- A film carriage climbs inside a sheet-steel mast on four rollers, two on each side. This part guides one side's pair.
- Datum: the mast's foot, and the flat inner face of its side wall, which is 2 mm thick and 2,190 mm long.
- Rollers: 52 mm across, running from 7.4 to 25.9 mm off the wall. Their centres cover heights from 65 to 2,125 mm.
- The lower roller presses forward, the upper one back, each with up to 400 N. Their axes are offset by 0.9 mm to either side of the track's middle.
- Each roller stud ends in a thrust button 3.8 mm off the wall, which needs a face to run on.
- The carriage's side plate passes 36 mm off the wall.
- Indoors, 800 a year.

The rollers push both ways, so each needs a face in front and one behind, and the button needs a third. A U-channel gives all three in one stock section. It is sawn from S235 and welded to the mast wall by its web.

The section is 60 x 30 x 3 mm. Its 54 mm inside leaves a 52 mm roller 2 mm of play, most of which the offset axes take up. The web leaves the thrust button 0.8 mm. The flanges cover the roller's full width and stop 6 mm short of the passing side plate.

A roller bears 13.7 mm out from the web. With 400 N spread over about 30 mm of flange, the root sees 400 x 13.7/45 = 122 MPa, about half of yield.

At 2,180 mm long it runs 29 mm past the upper roller's edge at the top of travel.

The part in FreeCAD (millimetres):

```python
"""Track."""

import FreeCAD as App
import Part
from FreeCAD import Vector

MAST_FOOT = 290
TRACK_W = 60
TRACK_H = 30
TRACK_WALL = 3
TRACK_TOP = 2470

w, h, t = TRACK_W / 2, TRACK_H, TRACK_WALL
corners = [(-w, 0), (w, 0), (w, h), (w - t, h), (w - t, t), (t - w, t), (t - w, h), (-w, h)]
outline = Part.makePolygon([Vector(x, y, 0) for x, y in corners + corners[:1]])
track = Part.Face(outline).extrude(Vector(0, 0, TRACK_TOP - MAST_FOOT))

result = track
Part.show(result)
```
